A heavy fan hangs between two steel uprights on a vehicle's deck and must not sway sideways. Design the piece that stiffens them from behind.

Datum: top of the foot plate, midway between the uprights.
- Uprights: 7.94 mm thick, about 100 wide, inner faces 156 to each side, welded to the steel foot with a fillet.
- The fan's axis is 358 up. A side push of 500 N there should move it by 1 mm or less.
- When the fan is tilted fully, a 65 mm hose passes rearward over this piece, 27 to 92 to one side, its underside 188 up.
- An actuator's foot pin sits in the middle, 31 up, and must be in reach from behind.
- Outdoors, wet. 60 a year.

An upright alone is weak sideways. With 250 N at 358 mm it bends about 4 mm, since its 7.94 mm thickness works flat. A plate set across the two works on edge instead. A bar 50 mm deep in 4.76 mm sheet has twelve times the stiffness of an upright.

A full panel would block the actuator's pin, so the piece is a portal: two legs 62 mm wide with an opening of 188 x 101 mm between them. The bar's top edge is 151 mm up, 37 mm under the hose. Above it, horns taper to 12 mm along the uprights up to 261 mm and carry the weld higher while leaving the hose its way.

The four inner corners have 30 mm radii, because the frame bends hardest there. The outer bottom corners are cut off by 7 mm to clear the uprights' fillet welds. It is laser cut from S235 like its neighbours, and welded and painted with them. The sway remains to be tested.

CAD program (CadQuery, mm):

```python
"""Pedestal brace."""

import cadquery as cq

T5 = 4.76
T6 = 6.35
DECK = 433
UPRIGHT_IN = 156
BRACE_LEG = 62
BRACE_BAR = (540, 590)
BRACE_TOP = 700


def make_pedestal_brace():
    """Welded to both uprights and the foot, it keeps the fan from swaying. x runs across and y up, with the foot's top at y = 439.35; the corners at the foot clear its welds."""
    foot, (low, high), inner, clip = DECK + T6, BRACE_BAR, UPRIGHT_IN - BRACE_LEG, 7
    half = [(inner, low), (inner, foot), (UPRIGHT_IN - clip, foot), (UPRIGHT_IN, foot + clip), (UPRIGHT_IN, BRACE_TOP), (UPRIGHT_IN - 12, BRACE_TOP), (inner, high)]
    return (
        cq.Workplane("XY")
        .polyline(half + [(-x, y) for x, y in half[::-1]])
        .close()
        .extrude(T5 / 2, both=True)
        .edges(cq.selectors.BoxSelector((-inner - 1, foot + 1, -1), (inner + 1, high + 1, 1)))
        .fillet(30)
    )


result = make_pedestal_brace()
```
